This part forms the four walls of a vacuum drying chamber, 415 mm wide and 345 high inside with corners of 25 mm radius, between a sealing lip at the front and a back plate 365 mm behind it. Outside air presses on it with 0.101 N/mm² at each of some 2,500 runs in ten years. Two stiffening rings surround it, each 56 mm wide, starting 42 and 204 mm behind the lip; flat heaters are clamped to the outside in the bays behind them. The load inside, at up to 200 °C, is warmed mainly by radiation from these walls, which then reach about 280 °C by estimate. Samples give off moisture and solvent vapour, and users wipe the inside with alcohol. The shop cuts, rolls and welds sheet but can't deep draw, and makes 1,200 chambers a year.

Air pressure on a flat wall decides the thickness. The widest bay between the rings is 204 - 98 = 106 mm, and in 2.5 mm sheet it sees 0.101 x 106² / (2 x 2.5²) = 91 MPa. At 2 mm it would be 142 MPa, which leaves too little for the stresses of heating.

I use 304, which stands vapour, alcohol and heat without a coating. The sheet is hot rolled and pickled, and stays matt: a polished wall would radiate poorly and have to run hotter to warm the same load.

All four walls are one laser-cut sheet, formed round 25 mm corners and closed by one butt weld along the floor, beside the heaters. That leaves only one seam between the walls to make tight, and the corners wipe clean.

One doubt remains. As the walls heat up, I expect them to yield locally under the rings' corners, so a prototype must be gauged there.

The part in CadQuery (millimetres):

```python
"""Chamber wrapper."""

import cadquery as cq

ROOM_W, ROOM_D, ROOM_H = 415, 370, 345
ROOM_R, WALL = 25, 2.5
LIP_T = 5
inner = 0
outer = WALL
y0 = 0
y1 = ROOM_D - LIP_T


def rounded_block(offset):
    return (
        cq.Workplane("XZ", origin=(0, y1, 0))
        .rect(ROOM_W + 2 * offset, ROOM_H + 2 * offset)
        .extrude(y1 - y0)
        .edges("|Y")
        .fillet(ROOM_R + offset)
    )


result = rounded_block(outer).cut(rounded_block(inner))
```
